The fixed foot of a 1 kg bench robot arm. It holds the base drive upright and lets the supply cable in. Datum: bench plane z = 0, drive axis vertical, +X toward the cable.
- Bench: M6 threads on a 25 mm grid, screw heads 10 across; two 4 mm pins at X = ±36, 3 high. Foot within a 100 mm circle.
- Drive: body 50 across, but only 40 below z = 34; fitted from below. Its 35 mm output ring ends at z = 99, its mounting face is at z = 92.5, its board at z = 21.5. Eight M2.5 threads on a 45 circle, first at 37.5° from +X; a 2 mm dowel at 52.5°.
- Turning link: 58 across, lower face at z = 97.5. At the joint's zero, the notch in its rim is at -Y; the foot needs one to match.
- Cable gland M16 x 1.5, 18 across flats, at z = 19.
- Bottom cover: 61 across, 2 thick, four M2 screws on a 54.5 circle from +X; it mustn't touch the bench.
- Peak loads: 28 N m tipping, 28 N m about the axis.
- Dry room; 300 a year.

Everything but the holes is round, so I turn it from 6061-T6 bar and drill it. Four 6.6 holes on a 50 square fit the grid. Their screw heads leave 60.7 between them, and the column is 58, like the link above. The foot is 83 across and 6 thick.

The drive comes up from below against a lip 4.5 thick. It is centred by a 50 seat only 12 long; below that the bore opens to 50.3, so it slides in freely. The screws' counterbores are 2.7 deep, which keeps the heads under the running gap. A hole and a slot, both 3.5 deep, take the bench pins without fighting over their spacing.

At the gland hole, 28 N m gives about 5 MPa, so strength doesn't set the wall. The gland's thread is the weak spot: about 3 mm of wall at its middle, behind a flat spot face. The recess underneath is 2.4 deep, so the cover stays 0.4 off the bench.

The part in OpenSCAD (millimetres):

```openscad
// Pedestal.

$fn = 96;
eps = 0.01;

PEDESTAL_H = 97;  // table to the J1 seam
PITCH_M2 = 0.4;
CLEAR_M2_5 = 2.9;
CLEAR_M6 = 6.6;
COUNTERBORE_M2_5 = 5;
DOWEL_HOLE = 2.1;  // clocks a part that a pilot centres
LEAD_IN = 0.3;
REAM_ROOM = 0.6;  // a blind reamed hole is drilled this much deeper

// n places on a bolt circle.
function bolt_circle(pcd, n, start = 0) =
    [for (k = [0 : n - 1]) let (a = start + 360 * k / n) pcd / 2 * [cos(a), sin(a)]];

SEAT = 12;  // length of the H7 seat behind a link's lip
THROUGH_WAY = 22.5;

// The large frame size
LARGE_D = 50;
LARGE_PCD = 45;
LARGE_LIP = 4.5;
LARGE_ROOM = LARGE_D + 0.3;  // bored; so thin an air gap lets the motor's heat into the link
LARGE_LIP_BORE = 35 + 1;
LARGE_HEAD_Z = 2.5 + 0.2;
LARGE_MOUNT = bolt_circle(LARGE_PCD, 8, THROUGH_WAY - 15);
LARGE_MOUNT_DOWEL = bolt_circle(LARGE_PCD, 1, THROUGH_WAY + 15);

FOOT_D = 83;
FOOT_THICK = 6;
FOOT_GRID = 50;
FOOT_BLEND = 1.2;
FOOT_EDGE = 0.6;
FOOT_HOLES = bolt_circle(FOOT_GRID * sqrt(2), 4, 45);  // for M6 in a table with a 25 mm grid

// a hole and a slot underneath take two pins, which put the foot back in its place
FOOT_PIN_D = 4;
FOOT_PIN_R = 36;
FOOT_PIN_DEEP = 3.5;
FOOT_PIN_SLOT = 6;

PLATE_D = 61;
PLATE_RECESS = 2.4;
PLATE_SCREWS = bolt_circle(54.5, 4);
PLATE_M = 2;
PLATE_TAPPED = 3.7;

// in the tapped wall, with no lock nut
GLAND_M = 16;
GLAND_Z = 19;
GLAND_SEAT = 28.2;
GLAND_FLATS = 18;
GLAND_THREAD = 6;

// a notch on each side of the J1 seam; the two are in line at its zero
ZERO_MARK_D = 1.5;
ZERO_MARK_LONG = 1.5;

SHOULDER_D = 58;
PEDESTAL_MARK = [-SHOULDER_D / 2, 0];

// Holes along z.
module holes(spots, d, z0, z1) {
    for (p = spots)
        translate([p.x, p.y, z0])
            cylinder(d = d, h = z1 - z0);
}

// Blind threads from z0 up to z1, drilled three pitches deeper.
module tapped(spots, m, pitch, z0, z1) {
    holes(spots, m, z0 - eps, z1);
    holes(spots, m - pitch, z0 - eps, z1 + 3 * pitch);
}

// The holes in a link's lip that hold its module.
module mount_holes() {
    holes(LARGE_MOUNT, CLEAR_M2_5, -eps, LARGE_LIP + eps);
    holes(LARGE_MOUNT, COUNTERBORE_M2_5, -eps, LARGE_HEAD_Z);
    holes(LARGE_MOUNT_DOWEL, DOWEL_HOLE, -eps, LARGE_LIP + eps);
}

module pedestal_seat() {
    translate([0, 0, PEDESTAL_H])
        rotate([180, 0, 90])
            children();
}

function pedestal_outside() =
    let (foot = FOOT_D / 2, r = SHOULDER_D / 2)
    concat(
        [
            [foot - FOOT_EDGE, 0],
            [foot, FOOT_EDGE],
            [foot, FOOT_THICK - FOOT_EDGE],
            [foot - FOOT_EDGE, FOOT_THICK]
        ],
        [for (k = [0 : 16]) let (a = 270 - 90 * k / 16)
            [r + FOOT_BLEND, FOOT_THICK + FOOT_BLEND] + FOOT_BLEND * [cos(a), sin(a)]],
        [
            [r, PEDESTAL_H - LEAD_IN],
            [r - LEAD_IN, PEDESTAL_H]
        ]
    );

function pedestal_inside() =
    let (seat_top = PEDESTAL_H - LARGE_LIP, seat_end = seat_top - SEAT)
    [
        [LARGE_LIP_BORE / 2, PEDESTAL_H],
        [LARGE_LIP_BORE / 2, seat_top],
        [LARGE_D / 2, seat_top],
        [LARGE_D / 2, seat_end],
        [LARGE_ROOM / 2, seat_end - 1],
        [LARGE_ROOM / 2, PLATE_RECESS + LEAD_IN],
        [LARGE_ROOM / 2 + LEAD_IN, PLATE_RECESS],
        [(PLATE_D + 0.6) / 2, PLATE_RECESS],
        [(PLATE_D + 0.6) / 2, 0]
    ];

module pedestal() {
    difference() {
        rotate_extrude($fn = 192)
            polygon(concat(pedestal_outside(), pedestal_inside()));

        holes(FOOT_HOLES, CLEAR_M6, -eps, FOOT_THICK + FOOT_BLEND);
        tapped(PLATE_SCREWS, PLATE_M, PITCH_M2, PLATE_RECESS, PLATE_RECESS + PLATE_TAPPED);

        holes([[FOOT_PIN_R, 0]], FOOT_PIN_D, -eps, FOOT_PIN_DEEP);
        holes([[FOOT_PIN_R, 0]], FOOT_PIN_D - 0.2, -eps, FOOT_PIN_DEEP + REAM_ROOM);
        hull()
            for (side = [-1, 1])
                holes([[-FOOT_PIN_R + side * (FOOT_PIN_SLOT - FOOT_PIN_D) / 2, 0]],
                      FOOT_PIN_D, -eps, FOOT_PIN_DEEP);

        pedestal_seat() {
            mount_holes();
            holes([PEDESTAL_MARK], ZERO_MARK_D, -eps, ZERO_MARK_LONG);
        }

        translate([GLAND_SEAT, 0, GLAND_Z])
            rotate([0, 90, 0]) {
                holes([[0, 0]], GLAND_FLATS + 3, 0, 2);  // spot face
                holes([[0, 0]], GLAND_M, -GLAND_THREAD, eps);
            }
    }
}

pedestal();
```
